A small drawer case under a desk needs a rear wall that squares it up and stops the drawer when it is slammed shut with 50 N. Taking the middle of the wall's lower edge, level with the case floor, as datum, the 3 mm side walls have their inner faces 112 mm either side and slots of 3.25 × 20.25 mm centred 17 and 45 mm up; the 3 mm floor has notches 20.25 mm wide, centred 24.75 and 74.25 mm either side; and the 3 mm top panel, underside 62 mm up, brings four 20 mm tabs at those same positions. The desk's underside is 68 mm up, the slots in the side walls suit 3 mm board, and the yearly need is 2,000.

The side slots ask for 3 mm board, and I use MDF, laser-cut so that tabs and slots have square corners. The body is 224 mm wide, and its shoulders seat on the side walls and set the width of the case.

Two 20 mm tabs at each end pass 3 mm into the side walls and end flush. They share the 50 N of a slammed drawer, about 12 N each, so the blow goes from board to board and doesn't peel glue. Four more tabs go down into the floor's notches.

The wall runs on past the top panel to the full 68 mm. The top's tabs therefore enter closed slots, 20.25 × 3.25 mm, with 2.9 mm of board above them. The outline is symmetrical, so it can't be fitted the wrong way round. It is painted after gluing.

The part in FreeCAD (millimetres):

```python
"""Case back."""

import FreeCAD as App
import Part
from FreeCAD import Vector

T = 3
PLAY = 0.25              # a slot is this much longer and wider than its tab
LIP = 3                  # a wall runs on this far past the panel that it holds
TAB = 20
CROSS_TABS, CROSS_PITCH = 4, 49.5    # rows of tabs across the width
WIDTH = 230
HEIGHT = 71
BACK_PITCH = 28                      # two tabs at each end of the back
WALL_H = HEIGHT - T
INNER_W = WIDTH - 2 * T
INNER_H = WALL_H - LIP - T

cross_x = [(i - (CROSS_TABS - 1) / 2) * CROSS_PITCH for i in range(CROSS_TABS)]

back = Part.makeBox(INNER_W, WALL_H, T, Vector(-INNER_W / 2, 0, 0))

end_tabs = [
    Part.makeBox(T, TAB, T, Vector(x, INNER_H / 2 + y - TAB / 2, 0))
    for x in (-INNER_W / 2 - T, INNER_W / 2)
    for y in (-BACK_PITCH / 2, BACK_PITCH / 2)
]

# tabs into the base
base_tabs = [Part.makeBox(TAB, T, T, Vector(x - TAB / 2, -T, 0)) for x in cross_x]

slots = [
    Part.makeBox(
        TAB + PLAY, T + PLAY, T,
        Vector(x - (TAB + PLAY) / 2, INNER_H - PLAY / 2, 0),
    )
    for x in cross_x
]

result = back.multiFuse(end_tabs + base_tabs).cut(slots).removeSplitter()
Part.show(result)
```
